Moving body of an XY stage's lower axis; it carries the upper axis. Datum: its middle, x along travel, z = 0 at the base's top.
- Runs in two channels, 38 wide and 11 deep, at y = ±56, on recirculating 4 mm balls. Loaded rows: y = ±37.5 and ±74.5, z = −5.5. Separate caps turn the balls at radius 4. A 2.5 mm keeper under each foot closes the ball returns and holds the caps: M3 at x = 0, ±58.5, y = ±56, seat at z = −7.75.
- Upper base sits at z = 28: M5 at x = ±34.5 and ±55, y = ±50; 4 mm dowels at x = 24, y = ±40.
- Coil unit, 117.2 × 60 × 21.5, centred at x = −7.5, underside z = 0.4, pulled down with 1,050 N; M3 screws at x = −43.5, −7.5, 28.5, y = ±20.
- Sensor board, 14 × 42, at x = 59.5, seat at z = 3.5; M2.5 at y = ±17.5.
- Leads leave toward +y at z = 18: the coil unit's in a 5.5 mm sleeve at x = 14, the board's, 3 mm thick, at x = 59.5.
- Side brackets: M3 at x = 0, ±30, y = −70.8, and x = −15, 0, 30, y = 70.8; seats at z = 3.5.
- Protective earth lug of the 310 V motor: M3 at x = −30, y = 70.8, on bare steel at z = 3.5.
- Bumpers meet it 73.5 from the middle, at y = ±10.75, z = 6.5, with 4,500 N.
- 500 a year.

The balls run directly on this body, so it is 420 stainless, milled, hardened and ground, with gothic raceways in both flanks of each foot. The feet are 36 wide, 1 mm clear of each channel wall. At 154 long, the body has 133 mm of loaded raceway after an 8 mm cap slot and a 2.5 mm steel toe at each end.

The coil unit hangs in a pocket between the shoulders, which keeps the axis low. The roof is 6.1 thick. As a strip clamped over the 62 mm pocket, it sags about 1 µm under the pull. A 122 mm flange carries the M5 threads outside the pocket, above a neck and sloping shoulders. Rounded notches in the shoulders seat the side brackets and the earth lug.

The end wall is recessed 3.5 to meet the bumpers and is 6.5 thick. Taken as a beam clamped across the pocket, without help from the roof, it sees about 210 MPa in the impact, well within hardened 420.

The model, in build123d:

```python
"""Lower carriage."""

from dataclasses import dataclass
from math import cos, radians, sin, tan
from build123d import *

PITCH = {2.5: 0.45, 3: 0.5, 4: 0.7, 5: 0.8}  # ISO metric coarse
CLEARANCE = {2.5: 2.9, 3: 3.4, 4: 4.5, 5: 5.5, 6: 6.6}
COUNTERBORE = {3: 6.5, 4: 8, 5: 9.5, 6: 11}
LEAD_IN = 0.3
DRILL_ANGLE = 118
BALL = 4  # graded in steps of 1 um, which sets the preload of each row
BALL_PLAY = 0.5  # in the return passages
FOOT_GAP = 1  # between a foot and each wall of its channel
ARCH_R, CONTACT = 0.52 * BALL, 45  # gothic arch: radius of each flank, and the angle at which it bears
RELIEF_W, RELIEF_DEPTH = 1.4, 3  # at the root of each raceway, for the grinding wheel's run-out
RUN_IN, RUN_IN_SLOPE = 0.3, 0.2  # each raceway widens so much toward its ends
TURN_R = 4  # of the ball path in a return cap
PASSAGE = BALL + BALL_PLAY
CAP_L, CAP_TOP = 8, 3.5  # cap slot: length, and its roof above the balls' centres
GREASE_WAY = 1.5
PORT_DEPTH = 8
TOE_T, TOE_INSET = 2.5, 6.5  # steel wall before each cap, and its distance from the channel's walls
KEEPER_T = 2.5
KEEPER_SCREW_INSET = 8
BELLY = 1.5  # underside of a carriage above the ribs
NOTCH_PITCH, NOTCH_W, NOTCH_DEPTH, NOTCH_FLOOR, NOTCH_R = 30, 11, 8.6, 3.5, 3.2
NOTCH_XS = (-NOTCH_PITCH, 0, NOTCH_PITCH)
NOTCH_THREAD, END_THREAD = 4.3, 4  # depths
RECESS_R, SHOULDER_EDGE = 4.2, 0.5
FLANK_HOLE_INSET, FLANK_HOLE_Z = 10, 2  # M2.5 near each corner of the lower carriage
BED_DEPTH, TRACK_PLAY, STOP_PLAY = 8, 0.4, 0.2
BACK_T = 4.5
MAGNET_T = 3
MAGNET_GAP = 0.9
TOOTH_PITCH = 12
TOOTH_H = 13.5
YOKE_H = 8
LAMINATION_T = 0.5
LINER_COLLAR = 2
SENSOR_D = 2
POT_END = 1
END_TOOTH_W, END_TOOTH_GAP, CORE_X = 2.6, 1, -7.5
CORE_Z = MAGNET_GAP + MAGNET_T + BACK_T - BED_DEPTH
ROOF_Z = CORE_Z + TOOTH_H + YOKE_H
POCKET_SIDE, POCKET_R = 6, 4.5
BAY_L, BAY_W = 14, 26  # room for the Hall board's parts
BOARD_L = 14
BOARD_HOLES = 35
BOARD_SEAT = 3.5
BOARD_THREAD = 4.2
MOTOR_BORE, HALL_BORE, MOTOR_LEAD_X = 5.5, 4, 14  # ways through the neck, clear of the holes of the flange
GROOVE_W, GROOVE_DEPTH = 10, 5  # room for the bend of the motor's cores
PANEL_NOTCH_X = -NOTCH_PITCH / 2
TAB_HOLE = 14.2
BLOCK_T = 13
BUTTON_PROUD = 6
STACK_X = 50
STACK_YS = (-55, -34.5, 34.5, 55)
DOWEL_D = 4
DOWEL_X = 40
DOWEL_Y = 24
DOWEL_PRESS = 0.02
DOWEL_SEAT, DOWEL_PILOT = 4.8, 3.6  # in the carriage a pin's chamfer stops on the step to the pilot hole


@dataclass(frozen=True)
class Slide:
    """The sizes in which the two axes differ. A carriage's heights count from the top of the ribs."""

    length: float
    width: float
    height: float
    rib: float
    bed: float
    channel_depth: float
    ball_drop: float
    stop_l: float  # what a stop takes of the bed
    bumper_reach: float  # from the base's end to the bumpers' faces
    carriage_l: float
    top: float
    flange_w: float
    flange_t: float
    flange_r: float
    neck_r: float
    shoulder_h: float
    slope: float
    recess_w: float
    recess_depth: float
    end_holes: tuple  # thread, distance from the foot's middle, height
    port: int  # which of them takes the grease
    pocket_l: float
    teeth: int
    stack: float
    bar_xs: tuple
    bar_holes: float
    motor_grip: float  # steel under the motor screws' heads
    magnets: int
    track_grip: float
    switch_x: float
    scale_x: float
    at: float  # where the carriage stands

    inner = property(lambda s: s.bed / 2 + s.rib)
    outer = property(lambda s: s.width / 2 - s.rib)
    channel = property(lambda s: s.outer - s.inner)
    foot_y = property(lambda s: (s.outer + s.inner) / 2)
    flank = property(lambda s: s.outer - FOOT_GAP)
    keeper_z = property(lambda s: -s.ball_drop - PASSAGE / 2)
    sole = property(lambda s: s.keeper_z - KEEPER_T)
    race_l = property(lambda s: s.carriage_l - 2 * (TOE_T + CAP_L))
    turn_y = property(lambda s: s.channel / 2 - FOOT_GAP / 2 - TURN_R)
    keeper_w = property(lambda s: 2 * (s.turn_y - TURN_R) + PASSAGE)
    keeper_xs = property(lambda s: [k * (s.race_l / 2 - KEEPER_SCREW_INSET) for k in (-1, 0, 1)])
    neck_z = property(lambda s: s.top - s.flange_t - s.neck_r)
    neck_y = property(lambda s: s.flank + (s.neck_r - (s.neck_z - s.shoulder_h) * cos(radians(s.slope))) / sin(radians(s.slope)))
    core_l = property(lambda s: s.teeth * TOOTH_PITCH + 2 * (END_TOOTH_GAP + END_TOOTH_W))
    tooth_xs = property(lambda s: [(k - (s.teeth - 1) / 2) * TOOTH_PITCH for k in range(s.teeth)])
    sheets = property(lambda s: round(s.stack / LAMINATION_T))
    pocket_w = property(lambda s: s.stack + 2 * POCKET_SIDE)
    board_x = property(lambda s: (s.pocket_l - BOARD_L - 1) / 2)
    rebate_run = property(lambda s: MOTOR_LEAD_X - CORE_X - s.tooth_xs[0])  # the cores lie in a rebate of the resin, from the first coil to the neck
    sensor_y = property(lambda s: -s.stack / 2 - LINER_COLLAR - SENSOR_D / 2)
    sensor_lead_x = property(lambda s: (CORE_X + s.core_l / 2 + POT_END + s.pocket_l / 2 - BAY_L) / 2)
    grease_ways = property(lambda s: [(k * (s.race_l + CAP_L) / 2, j * (s.foot_y + s.end_holes[s.port][1])) for k in (-1, 1) for j in (-1, 1)])
    motor_holes = property(lambda s: [(x, k * s.bar_holes / 2) for x in s.bar_xs for k in (-1, 1)])
    notch_holes = property(lambda s: [(x, k * (s.width / 2 - TAB_HOLE)) for k in (-1, 1) for x in NOTCH_XS])
    panel_hole = property(lambda s: (PANEL_NOTCH_X, s.width / 2 - TAB_HOLE))
    track_l = property(lambda s: s.length - 2 * s.stop_l - 1)
    track_w = property(lambda s: s.bed - 2 * TRACK_PLAY)
    stop_w = property(lambda s: s.bed - 2 * STOP_PLAY)
    stroke = property(lambda s: s.length - 2 * s.bumper_reach - s.carriage_l + 2 * s.recess_depth)


LOWER = Slide(
    length=270,
    width=170, height=26, rib=10, bed=54, channel_depth=11, ball_drop=5.5,
    stop_l=BLOCK_T, bumper_reach=BLOCK_T + BUTTON_PROUD,
    carriage_l=154, top=28, flange_w=122, flange_t=6, flange_r=4, neck_r=4, shoulder_h=5, slope=19,
    recess_w=64, recess_depth=3.5, end_holes=((2.5, -13, 2), (4, 0, 3.5), (2.5, 13, 2)),
    port=1, pocket_l=134, teeth=9, stack=50, bar_xs=tuple(CORE_X + 3 * k * TOOTH_PITCH for k in (-1, 0, 1)), bar_holes=40, motor_grip=2.8,
    magnets=27, track_grip=12, switch_x=35, scale_x=37.5,
    at=-11.5,
)
STACK_HOLES = [(k * STACK_X, y) for k in (-1, 1) for y in STACK_YS]
DOWELS = [(k * DOWEL_X, DOWEL_Y) for k in (-1, 1)]
KEEPER_THREAD = 6.4
UP = (Align.CENTER, Align.CENTER, Align.MIN)
DOWN = (Align.CENTER, Align.CENTER, Align.MAX)
FLIP = Rot(180, 0, 0)


def drill_depth(thread, depth):
    """Full-diameter depth of the tap drill under a blind thread."""
    return depth + 1.6 * PITCH[thread]


def blind_hole(d, depth, pilot, pilot_depth):
    """A cutter that points down from the origin: lead-in, thread or reamed seat, pilot and drill point."""
    r, p = d / 2, pilot / 2
    point = pilot_depth + p / tan(radians(DRILL_ANGLE / 2))
    with BuildPart(mode=Mode.PRIVATE) as cutter:
        with BuildSketch(Plane.XZ):
            Polygon((0, 0), (0, -point), (p, -pilot_depth), (p, -depth), (r, -depth), (r, -LEAD_IN), (r + LEAD_IN, 0), align=None)
        revolve(axis=Axis.Z)
    return cutter.part


def tapped(thread, depth):
    return blind_hole(thread, depth, thread - PITCH[thread], drill_depth(thread, depth))


def through_hole(d, depth):
    """A cutter for a tapped or reamed hole that runs out, with its lead-in."""
    with BuildPart(mode=Mode.PRIVATE) as cutter:
        Cylinder(d / 2, depth, align=DOWN)
        Cone(d / 2, d / 2 + LEAD_IN, LEAD_IN, align=DOWN)
    return cutter.part


def raceway():
    """Section of a raceway about its balls' centre; the steel lies toward +X."""
    off = ARCH_R - BALL / 2
    with BuildSketch(mode=Mode.PRIVATE) as arch:
        for k, mode in ((-1, Mode.ADD), (1, Mode.INTERSECT)):
            with Locations((-off * cos(radians(CONTACT)), k * off * sin(radians(CONTACT)))):
                Circle(ARCH_R, mode=mode)
        Rectangle(FOOT_GAP / 2 + RELIEF_DEPTH, RELIEF_W, align=(Align.MIN, Align.CENTER))
    return arch.sketch


def ball_rows(s):
    """Each loaded row: its y, and the way from it into the base."""
    return [(k * (s.foot_y + j * (s.turn_y + TURN_R)), k * j) for k in (-1, 1) for j in (1, -1)]


def run_ins(s, length, z):
    """Cutters for the ends of the four raceways, where the balls come under load."""
    with BuildPart(mode=Mode.PRIVATE) as cone:
        Cone(BALL / 2 - RUN_IN, BALL / 2 + RUN_IN, 2 * RUN_IN / RUN_IN_SLOPE, align=DOWN)
    return [Pos(k * length / 2, y, z) * Rot(0, k * 90, 0) * cone.part for k in (-1, 1) for y, _ in ball_rows(s)]


def carriage_body(s):
    """Flange, neck, sloping shoulders and two feet, hollowed for the coil unit. z = 0 is the top of the ribs."""
    slope, under = radians(s.slope), s.top - s.flange_t
    neck_foot = (s.neck_y - s.neck_r * sin(slope), s.neck_z - s.neck_r * cos(slope))
    edge = [(s.flank - SHOULDER_EDGE * cos(slope), s.shoulder_h + SHOULDER_EDGE * sin(slope)), (s.flank, s.shoulder_h - SHOULDER_EDGE / (cos(slope) - sin(slope)))]
    feet = (-s.foot_y, s.foot_y)
    with BuildPart() as carriage:
        with BuildSketch(Plane.YZ):
            with BuildLine():
                Polyline(neck_foot, *edge, (s.flank, s.sole), (s.inner + FOOT_GAP, s.sole), (s.inner + FOOT_GAP, BELLY), (0, BELLY))
                Polyline((0, s.top), (s.flange_w / 2, s.top), (s.flange_w / 2, under), (s.neck_y, under))
                ThreePointArc((s.neck_y, under), (s.neck_y - s.neck_r, s.neck_z), neck_foot)
                mirror(about=Plane.YZ)
            make_face()
            with Locations([Pos(y, -s.ball_drop) * Rot(0, 0, 90 + 90 * into) for y, into in ball_rows(s)]):
                add(raceway(), mode=Mode.SUBTRACT)
            with Locations([(y, s.keeper_z) for y in feet]):  # seat of the keeper
                Rectangle(s.keeper_w, KEEPER_T, align=(Align.CENTER, Align.MAX), mode=Mode.SUBTRACT)
            with Locations([(y + k * (s.turn_y - TURN_R), PASSAGE / 2 - s.ball_drop) for y in feet for k in (-1, 1)]):  # ball returns
                RectangleRounded(PASSAGE, PASSAGE + BALL / 2, BALL / 2, align=(Align.CENTER, Align.MAX), mode=Mode.SUBTRACT)
        extrude(amount=s.carriage_l / 2, both=True)
        # slots for the return caps, and the toes that close them
        cap_roof = CAP_TOP - s.ball_drop
        with Locations([(k * (s.race_l + CAP_L) / 2, 0, cap_roof) for k in (-1, 1)]):
            Box(CAP_L, s.width, s.height, align=DOWN, mode=Mode.SUBTRACT)
        for k in (-1, 1):
            with Locations([(k * (s.carriage_l - TOE_T) / 2, y, cap_roof) for y in feet]):
                Box(TOE_T, s.channel, s.height, align=DOWN, mode=Mode.SUBTRACT)
                Box(TOE_T, s.channel - 2 * TOE_INSET, cap_roof - s.sole, align=DOWN)
        add(run_ins(s, s.race_l, -s.ball_drop), mode=Mode.SUBTRACT)
        # the flange's corners, the recess that the bumpers meet, the notches for vane, readhead, earth and sockets
        with BuildSketch(Plane.XY.offset(under)):
            Rectangle(s.carriage_l, s.flange_w)
            RectangleRounded(s.carriage_l, s.flange_w, s.flange_r, mode=Mode.SUBTRACT)
        extrude(amount=s.flange_t, mode=Mode.SUBTRACT)
        with BuildSketch():
            with Locations([(k * (s.carriage_l / 2 - s.recess_depth + CAP_L), 0) for k in (-1, 1)]):
                RectangleRounded(2 * CAP_L, s.recess_w, RECESS_R)
        extrude(amount=s.top, mode=Mode.SUBTRACT)
        with BuildSketch(Plane.XY.offset(NOTCH_FLOOR)):
            with Locations([(x, k * s.flank) for x in NOTCH_XS for k in (-1, 1)] + [(PANEL_NOTCH_X, s.flank)]):
                RectangleRounded(NOTCH_W, 2 * NOTCH_DEPTH, NOTCH_R)
        extrude(amount=s.neck_z - NOTCH_FLOOR, mode=Mode.SUBTRACT)
        # room for the coil unit and the Hall board
        with BuildSketch():
            with Locations((-BAY_L / 2, 0)):
                RectangleRounded(s.pocket_l - BAY_L, s.pocket_w, POCKET_R)
            RectangleRounded(s.pocket_l, BAY_W, POCKET_R)
            with Locations((MOTOR_LEAD_X, s.pocket_w / 2)):
                RectangleRounded(GROOVE_W, 2 * GROOVE_DEPTH, RECESS_R)
        extrude(amount=ROOF_Z, mode=Mode.SUBTRACT)
        with BuildSketch():
            RectangleRounded(s.pocket_l, s.pocket_w, POCKET_R)
        extrude(amount=BOARD_SEAT, mode=Mode.SUBTRACT)
        for x, bore in ((MOTOR_LEAD_X, MOTOR_BORE), (s.board_x, HALL_BORE)):
            with Locations(Pos(x, 0, s.neck_z) * Rot(-90, 0, 0)):
                Cylinder(bore / 2, s.neck_y, align=UP, mode=Mode.SUBTRACT)
        # holes
        with Locations([(x, y, s.top) for x, y in s.motor_holes]):
            CounterBoreHole(CLEARANCE[3] / 2, COUNTERBORE[3] / 2, s.top - ROOF_Z - s.motor_grip, s.top - ROOF_Z + 1)
        with Locations([(x, y, NOTCH_FLOOR) for x, y in (*s.notch_holes, s.panel_hole)]):
            add(tapped(3, NOTCH_THREAD), mode=Mode.SUBTRACT)
        with Locations([Pos(x, y, s.keeper_z) * FLIP for x in s.keeper_xs for y in feet]):
            add(tapped(3, KEEPER_THREAD), mode=Mode.SUBTRACT)
        with Locations([Pos(s.board_x, k * BOARD_HOLES / 2, BOARD_SEAT) * FLIP for k in (-1, 1)]):
            add(tapped(2.5, BOARD_THREAD), mode=Mode.SUBTRACT)
        for n, (thread, offset, z) in enumerate(s.end_holes):  # a grease port over each cap; the others are for wipers, which are an option
            pilot_depth = PORT_DEPTH if n == s.port else drill_depth(thread, END_THREAD)
            with Locations([Pos(k * s.carriage_l / 2, j * (s.foot_y + offset), z) * Rot(0, k * 90, 0) for k in (-1, 1) for j in (-1, 1)]):
                add(blind_hole(thread, END_THREAD, thread - PITCH[thread], pilot_depth), mode=Mode.SUBTRACT)
        with Locations([(x, y, cap_roof) for x, y in s.grease_ways]):  # from each port down to its cap
            Cylinder(GREASE_WAY / 2, s.end_holes[s.port][2] - cap_roof, align=UP, mode=Mode.SUBTRACT)
    return carriage.part


s = LOWER
with BuildPart() as carriage:
    add(carriage_body(s))
    with Locations([(y, -x, s.top) for x, y in STACK_HOLES]):
        add(through_hole(5, s.flange_t + 1), mode=Mode.SUBTRACT)
    with Locations([(y, -x, s.top) for x, y in DOWELS]):  # P7, which grips the dowels
        add(blind_hole(DOWEL_D - DOWEL_PRESS, DOWEL_SEAT, DOWEL_PILOT, DOWEL_SEAT + 1), mode=Mode.SUBTRACT)
    with Locations([Pos(j * (s.carriage_l / 2 - FLANK_HOLE_INSET), k * s.flank, FLANK_HOLE_Z) * Rot(-k * 90, 0, 0) for j in (-1, 1) for k in (-1, 1)]):
        add(tapped(2.5, END_THREAD), mode=Mode.SUBTRACT)

result = carriage.part
```
